A welding robot carries its wire spool on the left of its turntable. This part holds the spool's hub. Positions are (x, z): x forward from the turntable's axis, z above the floor.

1. Turntable: a flat upright pad up to z 248, with M8 threads at x −52 and 14, z 209 and 235. A motor stands above it, 8 mm behind the pad's plane.
2. A grease plug in the pad at (−19, 239), head Ø10.5, must stay reachable.
3. Hub: axis at (−91, 470), square to the pad; three M8 screws from behind, on a 56 mm circle, one straight up.
4. Spool and hub weigh 16.5 kg, centred 75 mm from the pad. A fitter pushes with 200 N when loading a spool.
5. Spatter and dust. 400 a year.

Pad and hub face are parallel, so one flat plate joins them with no bend or weld. It is laser-cut from 8 mm S235, its edges are broken on the mill, and it is powder coated.

The fitter's push is the worst load. It bends the plate over the pad's top edge: 200 N × 222 mm = 44 N·m. The foot there is 110 mm wide, so the stress is 44,400 / (110 × 8² / 6) = 38 MPa, and the spool's own weight, which bends the plate the other way, takes about 10 off. Stiffness decides the thickness: at 8 mm the hub gives about 0.7 mm under the push, and at 6 mm it would give over 1.7.

Above the foot the plate leans back and widens toward the hub, with large rounded corners. The M8 holes are 9 mm. A 16 mm hole leaves the grease plug open to a key.

The part in CadQuery (millimetres):

```python
"""Spool bracket, drawn lying flat: its x and y are the brief's x and z, and z = 0 is the face toward the hub."""

import math
import cadquery as cq


def polar(radius, angle, centre=(0, 0)):
    return (centre[0] + radius * math.cos(math.radians(angle)), centre[1] + radius * math.sin(math.radians(angle)))


def ring(pcd, count, start=0, centre=(0, 0)):
    """Evenly spaced places on a bolt circle."""
    return [polar(pcd / 2, start + 360 * k / count, centre) for k in range(count)]


def grid(us, vs):
    return [(u, v) for u in us for v in vs]


def about(centre, spots):
    """Places moved to a centre."""
    return [(centre[0] + u, centre[1] + v, *radius) for u, v, *radius in spots]


CLEAR = {3: 3.4, 4: 4.5, 5: 5.5, 6: 6.6, 8: 9, 10: 11}
GEAR_MODULE, CENTRE_TEETH, PINION_TEETH = 2, 86, 23
J1_MOTOR_ANGLE = 100
J1_MOTOR_AT = polar(GEAR_MODULE * (CENTRE_TEETH + PINION_TEETH) / 2, J1_MOTOR_ANGLE)
J1_INLET_AT = (J1_MOTOR_AT[0], 239)
SPOOL_AT = (-91, 470)
BRACKET = 8
BRACKET_SPOTS, HUB_SPOTS = grid((-52, 14), (209, 235)), ring(56, 3, 90)


def outline(corners, thickness):
    """A plate through corners (u, v, radius)."""
    plate = cq.Workplane("XY").polyline([(u, v) for u, v, _ in corners]).close().extrude(thickness)
    for u, v, radius in corners:
        plate = plate.edges(cq.selectors.NearestToPointSelector((u, v, thickness / 2))).fillet(radius)
    return plate


head = about(SPOOL_AT, [(55, 50, 40), (-55, 50, 40), (-55, -60, 60)])

result = (
    outline([(-74, 196, 6), (36, 196, 6), (36, 262, 60), *head, (-74, 262, 60)], BRACKET)
    .faces(">Z")
    .workplane(origin=(0, 0, 0))
    .pushPoints(BRACKET_SPOTS + about(SPOOL_AT, HUB_SPOTS))
    .hole(CLEAR[8])
    .pushPoints([J1_INLET_AT])
    .hole(16)
)
```
